This is the outer edge of a vehicle's load deck on the right-hand side, part of a welded steel tube frame. 20 a year.

Datum: deck centre, x outward, y forward, all centre lines at one height.
- It starts and ends on a lengthwise tube, 25.4 mm in diameter, at x = 264, meeting it at y = ±700.
- Between these it runs out to x = 500 and along the vehicle.
- Legs from below are welded to it at x = 500, y = ±552.
- A switch bracket is welded on from below at x = 380, y = 700. Its top edge is an open round seat, 25.4 mm in diameter.
- The deck sheet lies on top. Its 4.8 mm tapping screws come down at (500, ±522), (500, 10), (500, −245), (306, ±700) and (478, ±678).

Load: 1.23 kN downward, spread over its 1,400 mm length, bumps included. Outdoors; the frame is coated after welding.

One piece of tube, bent twice, gives the edge without corner welds. The bracket's seat sets the diameter at 25.4 mm. I take S355 with a 1.6 mm wall.

Between the legs, 1,104 mm apart, the load bends it with 0.88 N/mm × 1,104² / 8 = 133 N m. Across a screw hole near mid-span that is about 230 MPa, against a yield of 355.

The bends have a 76 mm centre-line radius, three diameters. It also brings the tube under the corner screws at (478, ±678). Both ends are notched to sit on the lengthwise tube, and stop 5 mm short of its axis so that the notch's tips are not knife-thin.

Eight 3.8 mm pilot holes go through the upper wall only. They are drilled after welding, when the frame has stopped moving. The holes at y = 10 and −245 are not symmetric, so this rail is drilled to its own hand.

The part in CadQuery (millimetres):

```python
"""Right side rail. The same bent tube as the left one, drilled to the other hand."""

import cadquery as cq

TUBE_D, TUBE_WALL, TUBE_BEND, NOTCH_LAND = 25.4, 1.6, 76, 5
END_Y = 700
RAIL_X = 500
INNER_X = 264
DECK_SCREWS = [(RAIL_X, y) for y in (-522, -10, 245, 522)] + [(x, s * y) for s in (-1, 1) for x, y in ((306, END_Y), (478, 678))]
DECK_PILOT = 3.8

# A notched tube ends before the axis that it meets, so that its ears keep a land.
END_X = INNER_X + NOTCH_LAND

path = (
    cq.Workplane("XY")
    .moveTo(END_X, -END_Y)
    .lineTo(RAIL_X - TUBE_BEND, -END_Y)
    .tangentArcPoint((RAIL_X, -END_Y + TUBE_BEND), relative=False)
    .lineTo(RAIL_X, END_Y - TUBE_BEND)
    .tangentArcPoint((RAIL_X - TUBE_BEND, END_Y), relative=False)
    .lineTo(END_X, END_Y)
)

tube = (
    cq.Workplane("YZ", origin=(END_X, -END_Y, 0))
    .circle(TUBE_D / 2)
    .circle(TUBE_D / 2 - TUBE_WALL)
    .sweep(path)
)

# one cutter along y notches both ends
notches = (
    cq.Workplane("XZ", origin=(INNER_X, 0, 0))
    .circle(TUBE_D / 2)
    .extrude(END_Y + 2 * TUBE_D, both=True)
)

holes = (
    cq.Workplane("XY", origin=(0, 0, TUBE_D / 2))
    .pushPoints([(x, -y) for x, y in DECK_SCREWS])
    .circle(DECK_PILOT / 2)
    .extrude(-2 * TUBE_WALL)
)

result = tube.cut(notches).cut(holes)
```
